- Upper half of a clamp that hangs a 32 mm guard tube under a crawler's rear platform.
- Measure from the tube's axis: x along it, z up to the platform.
- Platform underside at z 25. Two countersunk M6 screws come down through it, 45 mm apart across the tube, and on into a threaded cap below the tube.
- An 8 mm pin, 40 mm long, stands through the tube along z, centred on the axis, and must be held at its upper end.
- A rail ends 17 mm to one side of the clamp's middle; the platform's edge is 12 mm to the other side. Across the tube, the platform reaches 34 mm behind the axis.
- Each clamp takes 84 N m about the tube from hoses hung on the guard.
- Outdoors, wet. Two per crawler, 120 a year.

This is a spacer with half a bore in it, so it is profile-milled from 6061-T6 plate and anodised.

It is 20 mm wide along the tube, which leaves 7 mm to the rail and 2 mm to the platform's edge. Across the tube it is 60 mm long and stays 4 mm inside the platform's rear edge.

The lower face stops 0.5 mm above the tube's axis. With the same at the cap, 1 mm stays open and the screws close on the tube instead of on the joint.

Under 84 N m the saddle tips about one end, and the far screw pulls at 22.5 + 30 = 52.5 mm: 1.6 kN, little for an M6. The 6.6 mm screw holes leave 3.2 mm beside the bore. Above the bore there are 9 mm of metal. The 8.1 mm pin hole goes 4.5 mm into it and stays blind, so the pin can't travel up into the platform.

CAD program (build123d, mm):

```python
"""Guard saddle."""

from build123d import *

CLEAR = {3: 3.4, 4: 4.5, 5: 5.5, 6: 6.6, 8: 9, 10: 11}  # ISO 273 medium
PLATFORM_Z = 144
GUARD_D = 32
GUARD_Z = 119
SADDLE_W = 20
SADDLE_L = 60
SADDLE_PITCH = 45
SADDLE_GAP = 1
GUARD_PIN_D, GUARD_PIN_L = 8, 40
X, Y, Z = Vector(1, 0, 0), Vector(0, 1, 0), Vector(0, 0, 1)
DOWN = (Align.CENTER, Align.CENTER, Align.MAX)
CUT = Mode.SUBTRACT


def at(point, out=Z, x=None):
    """The place whose z points out of the face at point."""
    return Plane(origin=point, x_dir=x or (Y if abs(Vector(out).X) > 0.99 else X - Vector(out) * Vector(out).X), z_dir=out).location


def profile(plane, points):
    """A closed outline; a point's third number is the radius of that corner."""
    with BuildSketch(plane) as sketch:
        Polygon(*[p[:2] for p in points], align=None)
        for u, v, r in (p for p in points if len(p) == 3):
            fillet(sketch.vertices().sort_by_distance((u, v, 0))[0], r)
    return sketch.sketch


def mirrored(half):
    """An outline from its half at positive u."""
    return half + [(-p[0], *p[1:]) for p in reversed(half)]


def slab(axis, points, start, end, mode=Mode.ADD):
    """Extrudes an outline (in y and z, x and z, or x and y) along X, Y or Z."""
    plane = Plane.YZ.offset(start) if axis is X else Plane.XZ.offset(-start) if axis is Y else Plane.XY.offset(start)
    extrude(profile(plane, points), amount=end - start, dir=axis, mode=mode)


def drilled(points, out, d, depth):
    with Locations(*[at(p, out) for p in points]):
        Cylinder(d / 2, depth, align=DOWN, mode=CUT)


back = [(SADDLE_L / 2, PLATFORM_Z - GUARD_Z)]
hole = CLEAR[6]

height = back[-1][1]
with BuildPart() as half:
    slab(X, mirrored([(SADDLE_L / 2, SADDLE_GAP / 2), *back]), -SADDLE_W / 2, SADDLE_W / 2)
    drilled([(SADDLE_W, 0, 0)], X, GUARD_D, 2 * SADDLE_W)
    drilled([(0, s * SADDLE_PITCH / 2, height) for s in (-1, 1)], Z, hole, height)
    drilled([(0, 0, 0)], -Z, GUARD_PIN_D + 0.1, (GUARD_PIN_L + SADDLE_GAP) / 2)

result = half.part
```
